Each toy rover has two chain loops, and each loop runs over two equal sprockets 82.8 mm apart; with four to a rover, 400,000 are needed a year. The chain has 31 links of 7.2 mm pitch, with 3.5 mm round barrels and 4.6 mm between its inner plates, and it can pull with the full 0.2 N m of the drive at stall. From the chain's middle plane, a bearing flange lies 6.1 mm inboard and needs about 0.5 mm of play, and a wheel's 6.5 mm hub rests 8 mm outboard; the shaft is a hexagon 3 mm across flats, onto which a child slides the part, outdoors in dry dust.

The loop decides the tooth count. Two straight runs of 82.8 mm take 23 pitches, and the 8 that remain are shared by two half turns, so each sprocket has eight teeth and a pitch radius of 9.4 mm.

At stall the chain pulls with 0.2 / 0.0094 = 21 N. ABS carries that on teeth 4.2 mm wide, which leave 0.4 mm between the plates. The seats are 0.15 mm larger in radius than the barrels, and the tops are rounded, so a slack, dusty chain still drops in.

The hub spaces the wheel as well, from 5.6 mm inboard to 8 mm outboard, and saves separate washers. Its bore is 3.1 mm across flats and straight for 5 mm in the middle, where it drives; beyond that it opens slightly for the mould. Both faces are dished to a 1.8 mm web, which keeps the moulding thin. The mould parts at the chain's middle plane.

The model, in CadQuery:

```python
"""Sprocket. The chain's middle plane is z = 0, and a seat for a barrel lies on +x."""

from math import cos, pi, radians, sin, tan
import cadquery as cq

DRAFT = 1  # on the tall moulded walls
LEAN = tan(radians(DRAFT / 2))  # the least draft, in bores and on ribs
HEX = 3  # bright hexagon bar EN 10278, across flats
HEX_SLIP = HEX + 0.1
HEX_LAND = 2.5
LINK_PITCH = 7.2
SPROCKET_TEETH = 8
CHAIN_Y = 33
BARREL_D = 3.5
SPROCKET_R = LINK_PITCH / 2 / sin(pi / SPROCKET_TEETH)
SPROCKET_TIP, SPROCKET_W, SPROCKET_WEB, SPROCKET_HUB = 11.6, 4.2, 1.8, 7.5
AXLE_FACE_Y = 26.5
EYELET_T = 0.3
WHEEL_Y = 49
HUB_L = 8
SPACER_D = 6.5
SHAFT_PLAY = 0.6  # on each side of a frame
HUB_FROM, HUB_TO = AXLE_FACE_Y + EYELET_T + SHAFT_PLAY, WHEEL_Y - HUB_L


def polar(r, angle):
    return r * cos(radians(angle)), r * sin(radians(angle))


def over_corners(flats):
    """The diameter over the corners of a hexagon, from its width across flats."""
    return flats / cos(pi / 6)


def hex_bore(flats, land, end):
    """The drafted way from the straight land of a hexagonal bore to its end."""
    wide = flats + 2 * abs(end - land) * LEAN
    return (
        cq.Workplane("XY", origin=(0, 0, land))
        .polygon(6, over_corners(flats))
        .workplane(offset=end - land)
        .polygon(6, over_corners(wide))
        .loft(ruled=True)
    )


step, seat = 360 / SPROCKET_TEETH, BARREL_D / 2 + 0.15


def flank(at, turn):
    (x, y), (dx, dy) = polar(SPROCKET_R, at), polar(seat, at + turn)
    return x + dx, y + dy


teeth = cq.Workplane("XY").moveTo(*flank(0, -108))
for k in range(SPROCKET_TEETH):
    a, b = k * step, (k + 1) * step
    tip = polar(SPROCKET_TIP - 0.7, a + step / 2 - 5.6), polar(SPROCKET_TIP, a + step / 2), polar(SPROCKET_TIP - 0.7, a + step / 2 + 5.6)
    teeth = (
        teeth.threePointArc(polar(SPROCKET_R - seat, a), flank(a, 108))
        .lineTo(*tip[0])
        .threePointArc(tip[1], tip[2])
        .lineTo(*flank(b, -108))
    )
sprocket = teeth.close().extrude(SPROCKET_W / 2, both=True)

for way in (1, -1):
    recess = (
        cq.Workplane("XY", origin=(0, 0, way * SPROCKET_WEB / 2))
        .circle(SPROCKET_R - seat - 1.2)
        .extrude(way * SPROCKET_W)
    )
    sprocket = sprocket.cut(recess)

hub = cq.Workplane("XY").polygon(6, over_corners(SPROCKET_HUB)).extrude(HUB_TO - CHAIN_Y, taper=DRAFT)
spacer = cq.Workplane("XY").workplane(invert=True).circle(SPACER_D / 2).extrude(CHAIN_Y - HUB_FROM, taper=DRAFT)
land = cq.Workplane("XY").polygon(6, over_corners(HEX_SLIP)).extrude(HEX_LAND, both=True)
# A 45 degree mouth
mouth = cq.Workplane("XY", origin=(0, 0, HUB_FROM - CHAIN_Y)).circle((HEX + 1) / 2).extrude(0.8, taper=45)

result = (
    sprocket.union(hub)
    .union(spacer)
    .cut(land)
    .cut(hex_bore(HEX_SLIP, HEX_LAND, HUB_TO - CHAIN_Y))
    .cut(hex_bore(HEX_SLIP, -HEX_LAND, HUB_FROM - CHAIN_Y))
    .cut(mouth)
)
```
